- A small insert in each end of a carbon levelling rod, for a blind rivet to set against.
- The tube is 14 mm outside with an 11 mm bore; its end face is the datum.
- Round the tube lies an aluminium sleeve of 21 mm outside diameter, which covers the first 32 mm.
- One 3.2 mm stainless rivet goes in from one side, 22 mm from the tube's end. It grips 6.5 to 8.5 mm, and its tail needs open space inside.
- The rod moves quickly, so grams count.
- Needed: 480 a year, for use in dry halls.

A rivet's tail swelling straight against thin carbon would crush and split it, so this ring takes the pressure.

Its outside is 10.8 mm, which leaves 0.1 mm of glue all round in the 11 mm tube. The bore follows from the rivet: at 8 mm, the grip from the sleeve's outside to the edge of the hole is 10.5 − √(4² − 1.65²) = 6.9 mm, within range. The wall is then 1.4 mm, and the open bore leaves room for the tail.

At 32 mm long it lies flush with the tube's end and reaches as far in as the sleeve does outside, 10 mm past the rivet's centre. The 3.3 mm hole is in one wall only, since the rivet never reaches the other.

It is turned from 6061-T6 bar, cross-drilled in a jig and anodised, to keep bare aluminium off the carbon.

CAD program (OpenSCAD, mm):

```openscad
// Stabiliser plug.

$fn = 96;

LEAD = 0.5;  // lead-in chamfer
BOND = 0.2;  // glue gap, on the diameter
RIVET_HOLE = 3.3;
STABILISER_D = 14;
ROD_WALL = 1.5;
SLEEVE_RIVET = 39;
SLEEVE_FLOOR = 17;
ROD_PLUG_L = 32;
ROD_PLUG_WALL = 1.4;  // takes the rivet's bulb off the carbon
ROD_RIVET = SLEEVE_RIVET - SLEEVE_FLOOR;
eps = 0.01;

// A flat-bottomed hole down from the origin.
module bore(diameter, depth) {
    translate([0, 0, -depth])
        cylinder(d = diameter, h = depth + eps);
}

tube = STABILISER_D;

outer = (tube - BOND) / 2 - ROD_WALL;

difference() {
    rotate_extrude()
        polygon([
            [outer - ROD_PLUG_WALL, 0],
            [outer, 0],
            [outer, ROD_PLUG_L - LEAD],
            [outer - LEAD, ROD_PLUG_L],
            [outer - ROD_PLUG_WALL, ROD_PLUG_L]
        ]);
    translate([outer, 0, ROD_RIVET])
        rotate([0, 90, 0])
            bore(RIVET_HOLE, outer);
}
```
